On the left of the robot's elbow casting is a round service opening, 36 mm across, behind which a motor's lead is plugged in. It needs a lid that lets the lead out.

The opening is in the middle of a flat machined pad, 72.4 mm across; the aluminium there can be tapped 10 mm deep. The lead is about 7 mm thick, leaves square to the pad and must not chafe as the arm shakes. Fitters take the lid off when they change the motor. Spatter and dust must stay out, and nothing else loads it.

We need one per robot, 4,000 a year.

A flat disc is enough, since the pad is flat and nothing presses on it. It is cut by laser from 2 mm DC01, deburred and powder coated.

The lead passes through a stock slit grommet, 7 × 16 × 2 mm. That fixes the 16 mm hole in the middle and the sheet's thickness. Because the grommet is slit, it goes round the lead without cutting off the plugs.

At 72 mm the disc ends just inside the pad's edge. Four M4 screws sit on a 58 mm circle: their centres are 11 mm outside the opening and 7 mm inside the pad's edge, so the threads have metal on both sides. The disc keeps 4.7 mm of rim outside its 4.5 mm holes.

CAD program (build123d, mm):

```python
"""Neck cover."""

import math
from collections import namedtuple
from build123d import *

CENTRE = (0, 0)
WAYS = {"+X": (1, 0, 0), "-X": (-1, 0, 0), "+Y": (0, 1, 0), "-Y": (0, -1, 0), "+Z": (0, 0, 1), "-Z": (0, 0, -1)}
PITCH = {3: 0.5, 4: 0.7, 5: 0.8, 6: 1, 8: 1.25, 10: 1.5, 12: 1.75, 16: 2}
CLEARANCE = {3: 3.4, 4: 4.5, 5: 5.5, 6: 6.6, 8: 9, 10: 11, 16: 18}
DRILL_POINT = 140
Bolts = namedtuple("Bolts", "way level spots size length grip")  # level: where the thread begins


def point(way, level, spot=CENTRE):
    u, v = spot
    return {"X": (level, u, v), "Y": (u, level, v), "Z": (u, v, level)}[way[-1]]


def site(way, level, spot=CENTRE, turn=0):
    """The place on a face, with z along way."""
    across = (0, 1, 0) if way[1] == "X" else (1, 0, 0)
    return Location(Plane(point(way, level, spot), across, WAYS[way])) * Rot(0, 0, turn)


def polar(r, angle, centre=CENTRE):
    return centre[0] + r * math.cos(math.radians(angle)), centre[1] + r * math.sin(math.radians(angle))


def ring(pcd, count, phase=0, centre=CENTRE):
    return [polar(pcd / 2, phase + 360 * k / count, centre) for k in range(count)]


def spun(points):
    """A solid of revolution about z from (radius, z) corners."""
    corners = [p for p, q in zip(points, points[1:] + points[:1]) if p != q]
    return Solid.revolve(Face(Wire.make_polygon([(r, 0, z) for r, z in corners])), 360, Axis.Z)


def drill(*sets):
    """Cuts sets of holes into the piece being built."""
    cutters = []
    for h in sets:
        core = (h.d - PITCH[h.d] if h.kind == "tap" else h.d - 0.2 * (h.kind == "ream")) / 2
        mouth = [(0, h.lift), (h.head / 2, h.lift), (h.head / 2, 0), (h.d / 2, 0)] if h.head else [(0, h.lift), (h.d / 2, h.lift)]
        if h.sink:
            mouth[-1:] = [(h.d / 2 + h.sink, mouth[-1][1]), (h.d / 2 + h.sink, 0), (h.d / 2, -h.sink)]
        tip = core / math.tan(math.radians(DRILL_POINT / 2))
        floor = [(core, -h.depth), (core, -h.drilled), (0, -h.drilled - tip)] if h.drilled else [(0, -h.depth)]
        cutter = spun(mouth + [(h.d / 2, -h.depth)] + floor)
        cutters += [site(h.way, h.level, spot) * cutter for spot in h.spots]
    add(cutters, mode=Mode.SUBTRACT)


def arcs(circles):
    """Start, middle and end of each arc of the outline that runs anticlockwise round circles (u, v, radius); a negative radius is a hollow."""
    normals = [math.degrees(math.atan2(b[1] - a[1], b[0] - a[0]) - math.acos((a[2] - b[2]) / math.dist(a[:2], b[:2])))
               for a, b in zip(circles, circles[1:] + circles[:1])]
    out = []
    for k, (u, v, r) in enumerate(circles):
        sweep = (normals[k] - normals[k - 1]) % 360 - (360 if r < 0 else 0)
        out.append([polar(r, normals[k - 1] + sweep * t, (u, v)) for t in (0, 0.5, 1)])
    return out


def outline(way, level, circles):
    """The sketch of such an outline, on a face."""
    if len(circles) == 1:
        return site(way, level, circles[0][:2], 17) * Face(Wire.make_circle(circles[0][2]))
    bends = [[point(way, level, p) for p in arc] for arc in arcs(circles)]
    edges = [e for a, b in zip(bends, bends[1:] + bends[:1]) for e in (Edge.make_three_point_arc(*a), Edge.make_line(a[2], b[0]))]
    sketch = Face(Wire(edges))
    return sketch if sketch.normal_at().dot(Vector(WAYS[way])) > 0 else -sketch


NECK_COVER_D = 72
NECK_COVER_T = 2
NECK_COVER_BOLTS = Bolts("+Y", 53, ring(58, 4, 45), 4, 10, NECK_COVER_T)
Plate = namedtuple("Plate", "t outline cutouts threads", defaults=((),))


def passes(bolts):
    return [[(*spot, CLEARANCE[bolts.size] / 2)] for spot in bolts.spots]


NECK_COVER = Plate(NECK_COVER_T, [(0, 0, NECK_COVER_D / 2)], [*passes(NECK_COVER_BOLTS), [(0, 0, 8)]])
sheet = NECK_COVER

with BuildPart() as piece:
    extrude(outline("+Z", 0, sheet.outline), sheet.t)
    extrude([outline("+Z", 0, cutout) for cutout in sheet.cutouts], sheet.t, mode=Mode.SUBTRACT)
    if sheet.threads:
        drill(*sheet.threads)

result = piece.part
```
